The leftmost of eight gas lines on a wall panel needs an outlet pipe over the other lines and down to the floor at the right. With the line's axis as x = 0 and the pipe's lower end as z = 0, it starts in a twin-ferrule socket for 12.7 mm tube, whose floor is at z = 499.9 and whose mouth is 12.7 mm higher, passes a tube support at z = 687, and ends at x = 1,177 in a square end for butt welding to 12.7 x 1.2 mm pipe, after two clamps on rails at z = 720 and 120; all of these lie in one plane parallel to the wall. The next pipe inward crosses at z = 1,037 and descends at x = 1,139, nothing may stand above z = 1,085, the gas is dry at up to 7 bar, or 30 bar if a regulator fails, and 200 pipes are needed a year.

Start, supports and end share one plane, so two square bends are enough: up, across and down. The pipe is one length of 12.7 x 1.2 mm 316L tube, about 2.8 m along its axis, bent on a tube bender. It has no joint between the tee and the floor, and its lower end matches the pipe that is welded on.

The crossing runs at z = 1,077, 40 mm above the next pipe. That leaves 27.3 mm between the tubes, and the top stands at 1,083 mm, under the limit.

Both bends have a radius of 38 mm, three times the tube's diameter. The outer wall thins to about 1.2 x 38 / 44.35 = 1.03 mm, where 30 bar gives 3 x 10.3 / 2.06 = 15 MPa.

The crossing needs no support of its own. The tube weighs 3.4 N a metre, and 3.4 x 1.177² / 8 = 0.59 N m on 114 mm³ is 5 MPa.

The part in OpenSCAD (millimetres):

```openscad
// Arch 1, the outlet pipe of the leftmost line (stick A).
// The origin is on the axis at the pipe's start, on the socket's floor: 499.9 above the pipe's lower end.

$fn = 96;
eps = 0.01;

STICK_X = -590;
STICK_PITCH = 115;
// Half-inch tube
TUBE_D = 12.7;
TUBE_WALL = 1.2;
TUBE_BEND = 38;
ARCH_TOP = 1077;
ARCH_PITCH = 40;
DROP_X = 587;
DROP_PITCH = 38;
NIPPLE_L = 70;
GRIP_DEPTH = 12.7;
TEE_RUN = 26;
CONNECTOR_END = 60;
REGULATOR_Z = 356;

// Stick A, from its regulator up to its outlet
between = NIPPLE_L - 2 * GRIP_DEPTH;
tee_z = REGULATOR_Z + CONNECTOR_END + between + TEE_RUN;
outlet_z = tee_z + TEE_RUN - GRIP_DEPTH;

function stick_x(n) = STICK_X + (n - 1) * STICK_PITCH;
function drop_x(n) = DROP_X - (n - 1) * DROP_PITCH;
function arch_z(n) = ARCH_TOP - (n - 1) * ARCH_PITCH;

n = 1;

start = outlet_z;
rise = arch_z(n) - start;
span = drop_x(n) - stick_x(n);

// Quarter bend about the origin in the XZ plane, from angle a to a + 90
module bend(r, a) {
    rotate([90, 0, 0])
        rotate(a)
            rotate_extrude(angle = 90)
                translate([TUBE_BEND, 0])
                    circle(r);
}

// Solid rod along the arch; over lengthens both open ends
module arch(r, over = 0) {
    spring = rise - TUBE_BEND;

    // Riser from the stick
    translate([0, 0, -over])
        cylinder(r = r, h = spring + over + eps);
    translate([TUBE_BEND, 0, spring])
        bend(r, 90);

    // Span
    translate([TUBE_BEND - eps, 0, rise])
        rotate([0, 90, 0])
            cylinder(r = r, h = span - 2 * TUBE_BEND + 2 * eps);

    // Drop
    translate([span - TUBE_BEND, 0, spring])
        bend(r, 0);
    translate([span, 0, -start - over])
        cylinder(r = r, h = start + spring + over + eps);
}

difference() {
    arch(TUBE_D / 2);
    arch(TUBE_D / 2 - TUBE_WALL, over = 1);
}
```
